Keeps the balls apart in a thin bearing that runs oval. Heights run forward from the balls' plane.

- Balls: 23 of 3.5 mm, evenly spaced on a 35.2 mm circle. On the oval each runs up to 0.2 mm ahead of its even place and as far behind.
- Inner race: 32.2 mm over its shoulders; outer race: 38.2 mm inside its own. Each moves 0.4 mm in and out. Both span -2.25 to 2.25.
- Behind the races there is 4 mm of free room outside a 32 mm diameter.
- It goes on from the rear when the balls are already between the races, and must then hold by itself.
- Speed up to 3,240 rpm in grease; it carries only the push of the balls.
- The shop's moulds have no side slides.
- 6,000 a year.

Since it has to snap over balls already in place, the cage is a one-sided crown of PA6, which can flex. Its fingers reach 1.1 mm past the balls' middles, where each pocket's mouth narrows to 3.25 mm and holds the 3.5 mm ball. The floor behind each pocket is only 0.9 mm thick, so one pocket at a time springs open as the cage is rolled on.

The pockets are 3.95 mm across: the ball, 0.4 mm for its wandering and 0.05 mm of play. The wall is 1.7 mm thick, centred on the ball circle. That leaves about 0.65 mm to each race, against 0.4 mm of movement.

Round pockets would need 23 slides in a mould. A plain ring, 4 mm high, is moulded instead and the pockets are drilled radially in an indexing jig. The gate sits where a pocket comes. As 23 is odd, the melt then closes opposite, in a full-height finger and not in a thin floor.

The model, in FreeCAD:

```python
"""Cage. A crown whose solid fingers reach past the balls' middles. One pocket at a time springs open at its thin floor, and snaps on
with 1% of strain. It clears both races by more than the wave.

Here z runs forward from the cage's rear face, so the balls' plane, the brief's zero, lies at z = 2.875."""

import FreeCAD as App
import Part
from FreeCAD import Vector

MODULE = 0.4
FLEX_TEETH = 100
SPLINE_TEETH = FLEX_TEETH + 2
WAVE = MODULE * (SPLINE_TEETH - FLEX_TEETH) / 2
BALLS, BALL_D, BALL_CIRCLE_D = 23, 3.5, 35.2
CAGE_T, CAGE_H = 1.7, 4
CAGE_BACK = 0.9
CAGE_POCKET_D = BALL_D + WAVE + 0.05  # on the oval each ball runs half the wave ahead of its place, and as far behind
CAGE_BALL_AT = CAGE_BACK + CAGE_POCKET_D / 2

cage = Part.makeCylinder((BALL_CIRCLE_D + CAGE_T) / 2, CAGE_H)
cage = cage.cut(Part.makeCylinder((BALL_CIRCLE_D - CAGE_T) / 2, CAGE_H))

pocket = Part.makeCylinder(CAGE_POCKET_D / 2, 2 * CAGE_T, Vector(0, 0, -CAGE_T))
pocket.rotate(Vector(0, 0, 0), Vector(0, 1, 0), -90)
pocket.translate(Vector(BALL_CIRCLE_D / 2, 0, CAGE_BALL_AT))
cage = cage.cut([pocket.rotated(Vector(0, 0, 0), Vector(0, 0, 1), i * 360 / BALLS) for i in range(BALLS)])

result = cage
Part.show(result)
```
